Under a line-following toy robot, four optical parts look at the mat: two reflex line sensors, a colour sensor and its white lamp. This piece keeps their light apart and keeps room light out.

Datum: middle of the wheel axle; x right, u forward, w up the body, which leans back 14°. The board's lower face is at w -16.8. The line sensors, 10.2 x 5.8 mm, are at x ±11.4, and the colour sensor and lamp at x ±2.6, all at u 1.5. The floor plate has a window 36.7 x 10.1 mm round them; its underside is 23.5 below the axle, level, and from 6.1 ahead of it curves up at R17.5. Beside the window it has two ledges, x 18.2 to 21.2 on each side, u 0.5 to 4.5, tops at w -18.15. Nothing may hang below the plate. Dust and hair are normal. Quantity: 5,000 a year.

The lean settles the form: the top is square to the body and meets the board, while the underside follows the floor plate's, 0.3 mm above it, level at the rear and curving up in front. Between them is a black ABS block, 36.4 x 9.8 mm and 6.3 to 7.7 mm tall, with four open cells.

The line cells leave 0.4 mm beyond each end of their sensors. Walls of 1.0 to 1.4 mm divide the cells; black plastic of that thickness stops the lamp from reaching the colour sensor directly. A tab 1.2 mm thick at each end rests over the floor plate's ledge, and the board above traps it with 0.15 mm of play, so there are no screws. That play sets the height of the underside: the 0.3 mm holds while the top touches the board, and 0.15 mm is left when the piece drops onto the ledges. With only 0.1 mm it would then hang about 0.05 mm below the plate, which is not allowed. Two mould halves suffice, with four core pins that shut against the cavity's floor.

The model, in CadQuery:

```python
"""Floor shroud."""

import math
import cadquery as cq

LEAN = 14
SIN, COS = math.sin(math.radians(LEAN)), math.cos(math.radians(LEAN))
DRAFT = 0.6
WHEEL_R = 29
HALF_WIDTH = 53.5
FLOOR = 5.5
NOSE_FRONT = 22
CHIN_R = 17.5
CHIN_U = NOSE_FRONT - CHIN_R
CHIN_W = (FLOOR + CHIN_R - WHEEL_R - CHIN_U * SIN) / COS
FLOOR_BOARD_W, LINE_X, COLOUR_X, LINE_U, SHROUD_HALF, SHROUD_DEEP = -16.8, 11.4, 2.6, 1.5, 18.2, 9.8
LINE_SENSOR = (10.2, 5.8)


def slope(angle):
    return math.tan(math.radians(angle))


def leaned(x, u, w):
    """A point of the leaning body as x, y, z."""
    return [x, u * COS - w * SIN, WHEEL_R + u * SIN + w * COS]


def block(x0, x1, y0, y1, wide, narrow, r=0, draft=DRAFT):
    """A drafted block that has these sizes at z = wide and narrows toward z = narrow."""
    sections = []
    for z, less in ((wide, 0), (narrow, slope(draft) * abs(narrow - wide))):
        section = cq.Sketch().rect(abs(x1 - x0) - 2 * less, abs(y1 - y0) - 2 * less)
        if r:
            section = section.vertices().fillet(r - less)
        sections.append(section.moved(cq.Location(cq.Vector((x0 + x1) / 2, (y0 + y1) / 2, z))))
    return cq.Workplane("XY").placeSketch(*sections).loft(ruled=True)


def over_floor(lift, margin=10):
    """All that lies so far above the underside, which curves up into the nose."""
    _, chin_y, chin_z = leaned(0, CHIN_U, CHIN_W)
    r = CHIN_R - lift
    return (
        cq.Workplane("YZ")
        .moveTo(chin_y - 90 - margin, FLOOR + lift)
        .lineTo(chin_y, FLOOR + lift)
        .tangentArcPoint((r, r))
        .lineTo(chin_y + r, chin_z + 10 + margin)
        .lineTo(chin_y - 90 - margin, chin_z + 10 + margin)
        .close()
        .extrude(HALF_WIDTH + margin, both=True)
        .translate((0, 0, -WHEEL_R))
        .rotate((0, 0, 0), (1, 0, 0), -LEAN)
    )


def both_sides(solid):
    return solid.mirror("YZ", union=True)


def shroud_block(grow, low):
    half, deep = SHROUD_HALF + grow, SHROUD_DEEP / 2 + grow
    return block(-half, half, LINE_U - deep, LINE_U + deep, FLOOR_BOARD_W, low, 1)


cell = SHROUD_DEEP / 2 - 1.15
shroud = shroud_block(0, -26).intersect(over_floor(0.3))  # it can drop 0.15 onto the ledges, and must not hang below the plate
shroud = shroud.union(
    both_sides(block(SHROUD_HALF - 1, SHROUD_HALF + 1.3, LINE_U - 2, LINE_U + 3, FLOOR_BOARD_W, FLOOR_BOARD_W - 1.2, draft=0))
)
for x, half in ((LINE_X, LINE_SENSOR[0] / 2 + 0.4), (COLOUR_X, COLOUR_X - 0.5)):
    shroud = shroud.cut(both_sides(block(x - half, x + half, LINE_U - cell, LINE_U + cell, FLOOR_BOARD_W, -26)))

result = shroud
```
